We need the pivot that joins a toy shark's tail to its head: 200,000 a year, dropped in from above and pressed home once, for the life of the toy.

Depths run down from the top face of the upper ABS plate. That plate has a 2.2 mm hole and is 2.4 mm thick. The tail's two tongues have 2.25 mm holes at depths of 2.6 to 5.2 mm and 37.0 to 39.6 mm. Last comes the ABS belly, with a 1.985 mm hole from 39.8 mm to its outer skin at 42.5 mm. Nothing may stand out of that skin, where children's hands go. Above the plate there is 1.4 mm of room.

The tail swings 16° each way. A hard push on it loads each tongue with about 110 N across the pivot. Pool water reaches everything.

The pivot must turn freely in three holes, hold in the fourth and not rust. Stainless 304 wire, cold headed, gives head and shank with almost no waste.

The shank is 2 mm, so it has 0.2 to 0.25 mm of play in the free holes and is 0.015 mm tight in the belly. Its end is knurled to bite there. It is 42.1 mm long under the head and stops about 0.4 mm short of the skin. That leaves 2.3 mm in the belly's hole, including a 0.2 mm bevel that leads it in. The head is 3 mm across and 0.6 mm high. It rests on the upper plate and fits the 1.4 mm above it.

Bending decides the wire. Plate and tongue centres are 2.7 mm apart, so 110 N gives about 300 N mm, and 300 / 0.785 = 380 MPa. The wire must therefore be ordered drawn, with a proof stress of 500 MPa or more, not annealed.

The part in build123d (millimetres):

```python
"""Hinge pin 1. The knurl on its lower end isn't drawn."""

import math
from itertools import pairwise
from build123d import *

WALL = 1.3  # head shells
BODY = [
    (0, 21, 6, 10, 26.5, 2.2, 2.8),
    (10, 21.5, 2.5, 10, 27.5, 2.2, 2.9),
    (20, 22, 1, 9.5, 31, 2.3, 3.0),
    (40, 24, 0, 9.5, 38, 2.4, 3.1),
    (65, 26.5, 0, 9.5, 45.5, 2.4, 3.0),
    (90, 26.3, 1.5, 10.5, 52, 2.3, 2.7),
    (115, 23.7, 5.5, 13.5, 55.3, 2.2, 2.3),
    (135, 21, 10, 18.5, 55.7, 2.1, 2.1),
    (165, 17.7, 15, 25, 52.3, 2.1, 2.0),
    (190, 15, 18, 27.5, 47.3, 2.1, 2.0),
    (210, 12.5, 20.5, 29, 43.5, 2.1, 2.0),
    (235, 9.3, 23, 30, 40.5, 2.1, 2.1),
    (250, 7.4, 24.3, 30, 38.8, 2.1, 2.1),
    (275, 4.5, 25.5, 30, 35.5, 2.1, 2.1),
]
SNOUT_X, SNOUT_L = 0.5, 15
HINGE_X = [137, 171, 192.5, 212.5, 239, 252, 265]
TONGUE_W = [9.4, 8.6, 8, 7.4, 5.8, 5.3, 5]
POINT_T = [2, 1.5, 1.4, 1.2, 1.05, 1.05, 1.05]  # the least thickness of the points over and under the tongues
PIN_D = 2
PIN_HEAD_D = 3
PIN_HEAD_T = 0.6
PIN_POINT = 0.2
BRACKET_W = 11
BRACKET_T = 2.4


def curve(rows):
    """A smooth function of the first column that passes through the other columns and never overshoots them."""
    rates = [[(v - u) / (b[0] - a[0]) for u, v in zip(a[1:], b[1:])] for a, b in pairwise(rows)]
    ways = [rates[0], *([2 * p * q / (p + q) if p * q > 0 else 0 for p, q in zip(a, b)] for a, b in pairwise(rates)), rates[-1]]

    def at(x):
        k = sum(x > row[0] for row in rows[1:-1])
        h = rows[k + 1][0] - rows[k][0]
        t = (x - rows[k][0]) / h
        return [(1 + 2 * t) * (1 - t) ** 2 * a + t * (1 - t) ** 2 * h * p + t * t * (3 - 2 * t) * b + t * t * (t - 1) * h * q
                for a, b, p, q in zip(rows[k][1:], rows[k + 1][1:], ways[k], ways[k + 1])]

    return at


def blunt(x, start, length):
    """How much of its full size a round nose has reached at x."""
    return (1 - max(1 - (x - start) / length, 0) ** 2.2) ** (1 / 2.2)


body_line = curve(BODY)


def girth(x, wall=0):
    """The body at x, so far under its skin: half width, belly, widest line, back, fullness above and below."""
    half, low, mid, top, above, below = body_line(x)
    inset = [wall * math.hypot(1, b - a) for a, b in zip(body_line(x - 0.5), body_line(x + 0.5))]
    nose = blunt(x, SNOUT_X + wall, SNOUT_L - wall)
    return (half - inset[0]) * nose, mid + (low + inset[1] - mid) * nose, mid, mid + (top - inset[3] - mid) * nose, above, below


def skin_z(x, y, side, wall=0):
    """Height of the back (side 1) or of the belly (side -1) at x, y."""
    half, low, mid, top, above, below = girth(x, wall)
    z, full = (top, above) if side > 0 else (low, below)
    return mid + (z - mid) * (1 - abs(y / half) ** full) ** (1 / full)


def seat_z(k, side):
    """The upper (side 1) or lower (side -1) face that the tongue of hinge k turns against."""
    if (k, side) == (0, 1):
        return round(skin_z(HINGE_X[0], BRACKET_W / 2, 1, WALL) - 0.3 - BRACKET_T, 1)
    return round(skin_z(HINGE_X[k] + 2, TONGUE_W[k] / 2 + 1.3, side) - side * POINT_T[k], 1)


def pin_ends(k):
    """Heights of a hinge pin's point and of its head's seat, both sunk under the skin; the first head lies on the tail bracket, under the upper shell."""
    x = HINGE_X[k] + PIN_HEAD_D / 2
    seat = skin_z(x, 0, 1) - PIN_HEAD_T - 0.3 if k > 0 else seat_z(0, 1) + BRACKET_T
    return round(skin_z(x, 0, -1) + 0.1, 1), round(seat, 1)


def pin_profile(k):
    """Half section of the pin of hinge k: radius, and height above the head's seat."""
    point, seat = pin_ends(k)
    r, head_r, end = PIN_D / 2, PIN_HEAD_D / 2, round(point - seat, 1)
    return [(0, end), (r - PIN_POINT, end), (r, end + PIN_POINT), (r, 0),
            (head_r, 0), (head_r, PIN_HEAD_T - PIN_POINT), (head_r - PIN_POINT, PIN_HEAD_T), (0, PIN_HEAD_T)]


k = 0

with BuildPart() as pin:
    with BuildSketch(Plane.XZ):
        Polygon(*pin_profile(k), align=None)
    revolve(axis=Axis.Z)

result = pin.part
```
